A folding side link on a robot's leg turns on hinges, each a knuckle inside a fork. Design the pin for one hinge.

From the fork's middle, 3 × 8 × 4 mm bearings sit at both sides between 12 and 16 mm. The knuckle and its shims fill the 24 mm between their inner rings, with a 3 mm hole. The inner rings are 4.6 mm outside; the outer rings begin at 6.7 mm. The pin must draw inner rings, shims and knuckle into one solid stack that turns together, and it has to come out again for service. A standard M3 lock nut, 4 mm high, is stocked.

In a landing, 70 N act along the hinge and up to 93 N across each bearing. The hinge swings slightly at every step, one to two times a second. Make twelve a year.

The stack is 32 mm long over the inner rings, and the pin has to clamp it from end to end. I turn a headed pin from 303 stainless and grind the shank to 2.995 mm, so that it slides through bearings and knuckle with little play.

The head is 5.5 mm across. It covers the 4.6 mm inner ring and stays inside the outer ring's 6.7 mm, so the bearing turns freely when clamped. A slot 1 mm wide and deep holds the pin while the nut is tightened.

The shank is 37 mm long. The 5 mm beyond the stack take the 4 mm lock nut. On a plain end the nut would have nothing to hold on, so the last 6 mm carry an M3 thread. That starts 1 mm inside the stack, so the nut can draw it tight. I turn this end down to 2.93 mm before threading, as the ground 2.995 mm is over the 2.98 mm that an M3 thread may have. Chamfers of 0.3 mm lead the end through the rings.

Strength does not govern: 93 N over 7 mm² is about 13 MPa in shear, and 70 N along the hinge adds about 14 MPa of pull over the thread's 5 mm².

The model, in CadQuery:

```python
"""Hinge pin. The head's underside lies on z = 0, 16 mm from the fork's middle, and the shank runs toward -z."""

import cadquery as cq

LEAD = 0.3  # lead-in of seats and shaft ends
BEARINGS = {  # bore, outside, width, flange's diameter and thickness
    "Pivot": (3, 8, 4, 9.5, 0.9),  # F693, static rating 180 N
    "Knee": (3, 10, 4, 11.5, 1),  # F623, 220 N
    "Hip": (5, 13, 4, 15, 1),  # F695, 430 N
    "Input": (4, 9, 4, 10.3, 1),  # F684
    "Output": (10, 19, 5, 21, 1),  # F6800, 840 N
    "Cup": (15, 21, 4, 0, 0),  # 6702, 580 N
    "Stub": (8, 14, 4, 0, 0),  # MR148, 385 N
    "Trunnion": (15, 21, 4, 0, 0)}  # 6702
BORE, _, WIDTH, _, FLANGE = (dict(zip(BEARINGS, column)) for column in zip(*BEARINGS.values()))
G6 = {3: 0.005, 4: 0.008, 5: 0.008, 15: 0.01}  # the inner rings slide onto journals that are this much under size, the middle of ISO g6
H5 = 0.004  # the output shaft's journals, which centre the gear's teeth, are a push fit, ISO h5
JOURNAL = {kind: d - (H5 if kind in ("Cup", "Output", "Stub") else G6[d]) for kind, d in BORE.items()}
SUNK = {kind: WIDTH[kind] - FLANGE[kind] for kind in BEARINGS}  # how far each goes into its seat
SHIM_T = 0.5
SPACER_L = 3
BAR_T = 6  # thighs and rear upright
EYE_SPACERS = {"Pivot": 1, "Knee": 6, "Hip": 6}  # between the inner rings of a pair; each is faced to its own eye within 0.02, and the pair has 0.07 of end play
EYE_T = {kind: 2 * SUNK[kind] + spacer for kind, spacer in EYE_SPACERS.items()}  # the bar or boss that holds the pair
EYE_HALF = {kind: t / 2 + FLANGE[kind] for kind, t in EYE_T.items()}  # from its middle to the bearings' outer faces
SHIN_T = 3
SHIN_X = EYE_HALF["Knee"] + SHIM_T + SHIN_T / 2  # from the leg's middle
FORK_GAP = 24
PIN_GRIPS = {"Short": SHIN_T + SPACER_L + 2 * EYE_HALF["Pivot"], "Middle": BAR_T + SPACER_L + 2 * EYE_HALF["Pivot"], "Long": 2 * SHIN_X + SHIN_T, "Hinge": FORK_GAP + 2 * WIDTH["Pivot"]}
PIN_HEAD_D, PIN_HEAD_H, PIN_OVER, PIN_SLOT = 5.5, 2.5, 5, 1
PIN_THREAD, PIN_THREAD_D = 6, 2.93  # M3 x 0.5 for the lock nut, drawn plain: length, and outside diameter in the middle of ISO 6g

grip = PIN_GRIPS["Hinge"]

head = cq.Workplane("XY").circle(PIN_HEAD_D / 2).extrude(PIN_HEAD_H).faces(">Z").edges().chamfer(LEAD)
journal = cq.Workplane("XY").circle(JOURNAL["Pivot"] / 2).extrude(-(grip + PIN_OVER - PIN_THREAD))
thread = (  # its last PIN_THREAD is the M3 thread
    cq.Workplane("XY")
    .circle(PIN_THREAD_D / 2)
    .extrude(-(grip + PIN_OVER))
    .faces("<Z")
    .edges()
    .chamfer(LEAD)
)
slot = (
    cq.Workplane("XY", origin=(0, 0, PIN_HEAD_H - PIN_SLOT))
    .box(2 * PIN_HEAD_D, PIN_SLOT, PIN_SLOT, centered=(True, True, False))
)

pin = head.union(journal).union(thread).cut(slot)

result = pin
```
